The skins of a drone's outer wing are 1.0 mm ABS and would wrinkle in the sun between leading edge and spar. A light member must tie the upper and lower skin together there.

- x is outward from the aircraft's centre line; y = 0 is the trailing edge, positive aft.
- Its line runs from (404, -192) to (1,108, -150). The 8 mm spar caps lie behind it, on a line from (404, -153) to (1,108, -119).
- Between the skins there are 26.4 mm at the inner end and 20.0 mm at the outer.
- Four ribs, 3 mm thick, cross at x = 480, 562, 770 and 945. They are fitted from above and can be notched up to 2.8 mm over the lower skin.
- The skins get 30 K warmer than at gluing; ABS grows 90 millionths per kelvin, and the spar holds it back.
- 240 a year.

Held by the spar, the warm skin is squeezed by 30 x 0.00009 = 0.27%. Between this line and the spar cap the free panel is at most 34 mm wide, and a 1 mm skin of that width wrinkles at about 3.75 x (1/34)² = 0.32%. The margin is small, so it needs a test in the sun.

The member only has to keep two skins at their distance, which rigid foam does for very little weight. I cut it 3 mm thick from sheet, 705 mm long, with edges that follow the skins and leave 0.15 mm for glue. The ribs come from above, so it has four slots, 3.4 mm wide and open at the top. A foot of 2.5 mm runs on under each rib and keeps it in one piece while it is handled.

The model, in build123d:

```python
"""Outer nose stringer, drawn lying on its side.

x runs along it from its inner end, y up from the wing's chord plane; z = 0 in the middle of its thickness.
"""

import math
from build123d import *

BOND = 0.15  # glue line
SEAM = 0.09  # from a formed half's rim to its parting plane
PLY = 3  # frames, decks, ribs and webs
ROOT_X, TIP_X = 105, 1125
ROOT_CHORD, TIP_CHORD = 271, 187
SKIN, SKIN_NOSE = 1.0, 1.2
UPPER = (0.045, 0.112, 0.100, 56, 0.18)
LOWER = (0.028, 0.042, 0.036, 135, 0.03)
BOOM_X = 392
AILERON_X = (595, 1123)
HORN_X = 8
SERVO_FRAME = 39.2
JOINT_GAP = 0.3
SPAR_END = 1108
HARDPOINT = 15.875
STRINGERS = {"inner nose": ((114, -208), (380, -200)), "inner front": ((114, -113), (380, -108)), "inner middle": ((114, -84), (380, -84)),
             "inner rear": ((114, -50), (380, -42)), "outer nose": ((404, -192), (SPAR_END, -150)), "outer front": ((612, -112), (SPAR_END, -94)),
             "outer middle": ((404, -87), (SPAR_END, -72)), "short front": ((404, -110), (560, -106)), "short rear": ((404, -50), (560, -44))}
STRINGER, STRINGER_FOOT = 3, 2.5  # thickness; the height that runs on under a rib


def surface(foil, chord, wall=0.0, size=1.0, nose_wall=None):
    """One surface of an aerofoil as (y, height), trailing edge at y = 0: the six poles of its curve, and the end of its flat aft part."""
    nose, shoulder, crest, flat, slope = foil
    edge, front = SEAM + SKIN - wall, nose_wall or wall
    reach = flat + 0.3 * (0.75 * chord - flat)
    points = [(-chord, 0), (-0.998 * chord, nose * chord), (-0.9 * chord, shoulder * chord), (-0.5 * chord - 0.35 * flat, crest * chord),
              (-reach, slope * reach), (-flat, slope * flat), (0, 0)]
    shifts = [(front, SEAM), (front, SEAM - 1.2 * front), (0.3 * wall, -0.95 * wall), (0, -wall), (0, edge), (0, edge), (0, edge)]
    lowest = (SEAM, SEAM + 0.2, SEAM + 0.2, SEAM + 0.2, -wall, -wall, -wall)
    return [(y * size + dy, max(z * size + dz, low)) for (y, z), (dy, dz), low in zip(points, shifts, lowest)]


def foil_z(points, y):
    """The height of a surface at that place along the chord."""
    if y > points[5].Y:
        return points[6].Z + (points[5].Z - points[6].Z) * (points[6].Y - y) / (points[6].Y - points[5].Y)
    return Edge.make_bezier(*points[:6]).distance_to_with_closest_points(Edge.make_line((points[0].X, y, -50), (points[0].X, y, 50)))[1].Z


def wing_chord(x):
    return ROOT_CHORD + (TIP_CHORD - ROOT_CHORD) * (x - ROOT_X) / (TIP_X - ROOT_X)


def wing_points(x, up, wall=0.0, nose_wall=None):
    return [Vector(x, y, up * z) for y, z in surface(UPPER if up > 0 else LOWER, wing_chord(x), wall, nose_wall=nose_wall)]


SERVO_RIB = SERVO_FRAME + BOND + PLY / 2
SERVO_RIB_X = AILERON_X[0] + HORN_X - SERVO_RIB
BOOM_RIB = (HARDPOINT + PLY) / 2 + BOND
RIB_X = {"root": ROOT_X + JOINT_GAP + PLY / 2, "latch": 172, "inner": 240, "bay": 312, "inner boom": BOOM_X - BOOM_RIB, "outer boom": BOOM_X + BOOM_RIB,
         "lead": 480, "servo": SERVO_RIB_X, "middle": 770, "outer": 945}


def stringer_y(name, x):
    (x0, y0), (x1, y1) = STRINGERS[name]
    return y0 + (y1 - y0) * (x - x0) / (x1 - x0)


def stringer_z(name, x, up):
    """Its lower (-1) or upper (1) edge, a glue line from the skin, which runs straight from root to tip."""
    root = ROOT_X + JOINT_GAP
    points = [a + (b - a) * ((x - root) / (TIP_X - root)) for a, b in zip(*(wing_points(end, up, SKIN, SKIN_NOSE) for end in (root, TIP_X)))]
    return up * (min(up * foil_z(points, stringer_y(name, x) + side * STRINGER / 2) for side in (1, -1)) - BOND)


def crosses(name, x):
    return STRINGERS[name][0][0] < x < STRINGERS[name][1][0]


name = "outer nose"

(x0, y0), (x1, y1) = STRINGERS[name]
stretch = math.hypot(x1 - x0, y1 - y0) / (x1 - x0)
stations = [x0 + (x1 - x0) * k / 4 for k in range(5)]
lower, upper = ([((x - x0) * stretch, stringer_z(name, x, up)) for x in stations] for up in (-1, 1))
feet = [((x - x0) * stretch, stringer_z(name, x, -1) + STRINGER_FOOT) for x in RIB_X.values() if crosses(name, x)]
with BuildPart() as part:
    with BuildSketch():
        Polygon(*lower, *upper[::-1], align=None)
        with Locations(*feet):
            Rectangle(PLY + 0.4, 40, align=(Align.CENTER, Align.MIN), mode=Mode.SUBTRACT)
    extrude(amount=STRINGER / 2, both=True)

result = part.part
```
